The main brush of a robot vacuum has its own small gearbox, bolted to the end of the brush housing. You design the case; the cover is separate.

Datum: motor axis at its mounting face; x rearward, y up, z away from the brush. The motor has a 10 mm boss and M2.5 screws 8 mm out, at 133° and 313°. Axes: first gear (−11.0, −10.2), idler (−7.1, −24.7), brush (−23.9, −32.6). Tip radii: 12.4, 11.8 and 8. The first two run on 2 mm pins, with hub ends at z 4.0 and 7.9. The brush gear's journal runs in a 10 × 19 × 5 bearing from z −5 to 0, and its far end on a 2 mm pin in the cover.

The housing's wall lies on z 0, with a 22.9 mm hole round the brush's axis. Screws for wall and cover are at (−26.5, −6.6) and (8.2, −20.6). At (−37, −38.1) a 4.9 mm housing boss, 3.9 high, takes a long screw from the cover. The cover closes at z 12.

Peak: 0.1 N m at 1,200 rpm, in dust. 300,000 a year.

Dust has to stay out and the bearing has to stay true, so the case is a closed cup in glass-filled nylon, injection moulded, with a 2 mm floor and 1.6 mm walls round the gears.

The bearing sits in a 22.7 mm boss that stands 5 mm out of the floor and enters the housing's hole. That boss centres the case. The seat is 0.08 mm tight. The bearing faces the brush's dust and the floor has a 16.6 mm hole behind it, so a plain 6800 would let dust through between its rings to the gears. The bearing is therefore a 6800-2RS: the same size, with a rubber seal on both sides that closes the cup. At peak the brush gear pushes with only 0.1 / (0.0072 × cos 20°) = 14.8 N.

The housing's small boss enters a 5.1 mm slot, which runs outward from the bearing. It stops the case from turning without fighting the bearing boss for position. The long screw passes above it through a 2.5 mm hole.

Both pins stand in 1.98 mm seats. The idler runs high, so its boss rises to 7.7 and supports the pin close under the gear; the first gear's boss stops at 3.8. The motor's screw heads lie in a groove 0.5 mm deep.

CAD program (CadQuery, mm):

```python
"""Roller gear case."""

import math
import cadquery as cq

SIDES = (1, -1)  # left, right
DRAFT = 0.6
GRIP = 0.08  # how much tighter a moulded seat is than what is pressed into it
SMALL_PILOT, SMALL_HOLE, SMALL_BOSS = 1.75, 2.5, 5  # for thread-forming screws of 2.2


def polar(r, angle, x=0, y=0):
    return x + r * math.cos(math.radians(angle)), y + r * math.sin(math.radians(angle))


def chain(*steps):
    """The axes of a gear train from the motor on, by centre distance and direction."""
    axes = [(0, 0)]
    for distance, angle in steps:
        axes.append(polar(distance, angle, *axes[-1]))
    return axes


PINION, FIRST_WHEEL = (0.5, 12, 0.3), (0.5, 48, -0.3)
FIRST_PINION, IDLER, ROLLER_GEAR = (0.6, 12, 0.3), (0.6, 38, -0.3), (0.6, 24, 0.3)
PIN_SEAT = 1.98
PIN_Z = 0.9
CASE_PLATE = 2
CASE_H = 12
CASE_WALL = 1.6
FIRST_TEETH = (4.2, 7.2)
HIGH_TEETH = (8, 11.3)
ROLLER_MESHES = [(PINION, FIRST_WHEEL), (FIRST_PINION, IDLER), (IDLER, ROLLER_GEAR)]


def train(meshes, *angles):
    return chain(*[(a[0] * (a[1] + b[1]) / 2, angle) for (a, b), angle in zip(meshes, angles)])


MOTOR_385 = (27.7, 37.8, 10, 2.3, 8, 2.5)
MOTOR_SEAT = 1.5  # under the heads of the M2.5 screws
ROLLER_AXES = train(ROLLER_MESHES, 223, 285, 205)
ROLLER_RADII, ROLLER_BOSSES = (14.5, 14.6, 14, 11.6), [(-26.5, -6.6), (8.2, -20.6), (-37, -38.1)]
DOWEL_D = 4.9
DOWEL_H = 4
BEARING_BOSS_D = 22.7  # on the roller's gear case


def hull(circles, z):
    """The outline that a band takes round circles (x, y, r), drawn at height z."""
    outer = [max(circles, key=lambda c: c[0] * math.cos(k * math.pi / 90) + c[1] * math.sin(k * math.pi / 90) + c[2]) for k in range(180)]
    outer = [c for k, c in enumerate(outer) if c != outer[k - 1]]
    pairs = list(zip(outer, outer[1:] + outer[:1]))
    ways = [math.degrees(math.atan2(b[1] - a[1], b[0] - a[0]) - math.acos((a[2] - b[2]) / math.dist(a[:2], b[:2]))) for a, b in pairs]
    first = outer[0]
    outline = cq.Workplane("XY", origin=(0, 0, z)).moveTo(*polar(first[2], ways[-1], *first[:2]))
    for k, (a, b) in enumerate(pairs):
        turn = (ways[k] - ways[k - 1]) % 360
        outline = outline.threePointArc(
            polar(a[2], ways[k - 1] + turn / 2, *a[:2]), polar(a[2], ways[k], *a[:2])
        ).lineTo(*polar(b[2], ways[k], *b[:2]))
    return outline.close()


def slot(a, b, width, z):
    return hull([(*a, width / 2), (*b, width / 2)], z)


def case_plan(z, inset=0):
    circles = [(*p, r) for p, r in zip(ROLLER_AXES, ROLLER_RADII)] + [(*p, SMALL_BOSS / 2) for p in ROLLER_BOSSES]
    return hull([(x, y, r - inset) for x, y, r in circles], z)


def rounds(points, d, z0, z1, draft=0):
    """Round bosses or holes from z0 to z1, narrowing on the way if they have draft."""
    return cq.Workplane("XY", origin=(0, 0, z0)).pushPoints(points).circle(d / 2).extrude(z1 - z0, taper=draft)


# The cup, its screw bosses, the motor's seat and the seats of two pins
ends = [polar(s * MOTOR_385[4], 133) for s in SIDES]
case = (
    case_plan(CASE_H).extrude(-CASE_H, taper=DRAFT)
    .cut(case_plan(CASE_H, CASE_WALL).extrude(CASE_PLATE - CASE_H, taper=DRAFT))
    .union(rounds(ROLLER_BOSSES, SMALL_BOSS - 0.3, CASE_PLATE, CASE_H, DRAFT))
    .union(rounds([ROLLER_AXES[1]], 5, CASE_PLATE, FIRST_TEETH[0] - 0.4))
    .union(rounds([ROLLER_AXES[2]], 4.6, CASE_PLATE, HIGH_TEETH[0] - 0.3, DRAFT))
    .cut(rounds(ROLLER_BOSSES, SMALL_PILOT, CASE_H, 5.9, DRAFT))
    .cut(rounds(ROLLER_BOSSES, SMALL_PILOT, 0, 5, DRAFT))
    .cut(rounds([ROLLER_AXES[0]], MOTOR_385[2] + 0.1, 0, CASE_PLATE))
    .cut(rounds(ends, MOTOR_385[5] + 0.3, 0, CASE_PLATE))
    .cut(slot(*ends, 5.4, MOTOR_SEAT).extrude(CASE_PLATE - MOTOR_SEAT))
    .cut(rounds(ROLLER_AXES[1:3], PIN_SEAT, PIN_Z, CASE_H))
)

(x, y), (u, v) = ROLLER_BOSSES[2], ROLLER_AXES[3]
outside = (1.3 * x - 0.3 * u, 1.3 * y - 0.3 * v)
dowel_h = DOWEL_H + 1.8 - CASE_PLATE
dowel_seat = (
    slot((x, y), outside, DOWEL_D + 3.4, CASE_PLATE).extrude(dowel_h, taper=DRAFT)
    .intersect(case_plan(CASE_PLATE, 0.8).extrude(dowel_h, taper=DRAFT))
)
case = (
    case.union(dowel_seat)
    .cut(slot((x, y), outside, DOWEL_D + 0.2, 0).extrude(DOWEL_H, taper=DRAFT))  # for the housing's boss
    .cut(rounds([(x, y)], SMALL_HOLE, CASE_H, DOWEL_H, DRAFT))
)

output = [ROLLER_AXES[3]]
case = (
    case.union(rounds(output, BEARING_BOSS_D, 0, -5, DRAFT))
    .cut(rounds(output, 19 - GRIP, -5, 0))  # ball bearing 6800-2RS, whose seals keep the dust out
    .cut(rounds(output, 16.6, 0, CASE_PLATE))
)

result = case
```
